This part links a lawn roller's frame to the vehicle's flat drawbar, which has a half-inch (12.7 mm) pin. It lies on a flat steel channel 56 mm wide, held by M8 bolts on the centre line; from the rear bolt as datum the second bolt is 44 mm ahead, the channel ends 68 mm ahead, and the pin stands 165 mm ahead, where the underside must be 35 mm above the channel's top, with 50 mm free behind the pin for the drawbar's end. The pin pulls or pushes with 1 kN, the roller pitches up to 15° on it over rough ground, and 10,000 are needed a year for use in the wet.

The raised pin makes this a bending job: 1,000 N × 35 mm = 35 N·m in the foot. In flat steel 60 × 5 mm, less a 9 mm bolt hole, that is 165 MPa. With 4 mm it would be about 257 MPa. I take 5 mm S355, which keeps a factor of two against jerks.

The step rises at 45° and leaves 60 mm of flat behind the pin's centre. S355 of this thickness wants generous folds, so the inside radius is 10 mm, and the blank lies along the strip so that it is folded across the grain. The blank is punched with its holes, then stepped on a brake.

The pin hole is 15 mm. A 12.7 mm pin through 5 mm of plate can then tilt about 17°. In front of the hole 14.5 mm of metal remains, and the corners are rounded to 5 mm.

The model, in CadQuery:

```python
"""Hitch plate. Steps up from the channel to the towing vehicle's drawbar.

The _Y and _YS figures are measured forward from the roller's axle. The model's origin is
at the plate's rear edge, on the channel's top, 25 mm behind the rear bolt.
"""

from math import radians, tan
import cadquery as cq
from cadquery.selectors import NearestToPointSelector

M8_HOLE = 9
PLATE_BOLT_YS = (737, 781)
PLATE_Y, STEP_Y, PIN_Y, NOSE_Y = 712, 803, 902, 924
PLATE_W, PLATE_T, PLATE_CORNER, STEP_H, STEP_ANGLE = 60, 5, 5, 35, 45
PLATE_BEND = 10
PIN_HOLE = 15  # takes a 1/2 inch hitch pin, and pitches 17 degrees each way on it
PLATE_BOLTS = [(0, y) for y in PLATE_BOLT_YS]

foot, length = STEP_Y - PLATE_Y, NOSE_Y - PLATE_Y
crest = foot + STEP_H / tan(radians(STEP_ANGLE))
top = STEP_H + PLATE_T
shift = PLATE_T * tan(radians(STEP_ANGLE / 2))  # upper bend lines sit back by this

plate = (
    cq.Workplane("YZ")
    .polyline([
        (0, 0), (foot, 0), (crest, STEP_H), (length, STEP_H),
        (length, top), (crest - shift, top), (foot - shift, PLATE_T), (0, PLATE_T),
    ])
    .close()
    .extrude(PLATE_W / 2, both=True)
)

# Inside, then outside of the two bends
plate = plate.edges(
    NearestToPointSelector((0, foot - shift, PLATE_T))
    + NearestToPointSelector((0, crest, STEP_H))
).fillet(PLATE_BEND)
plate = plate.edges(
    NearestToPointSelector((0, foot, 0))
    + NearestToPointSelector((0, crest - shift, top))
).fillet(PLATE_BEND + PLATE_T)

plate = plate.edges("|Z").fillet(PLATE_CORNER)

result = (
    plate.copyWorkplane(cq.Workplane("XY", origin=(0, -PLATE_Y, top)))
    .pushPoints(PLATE_BOLTS)
    .hole(M8_HOLE)
    .pushPoints([(0, PIN_Y)])
    .hole(PIN_HOLE)
)
```
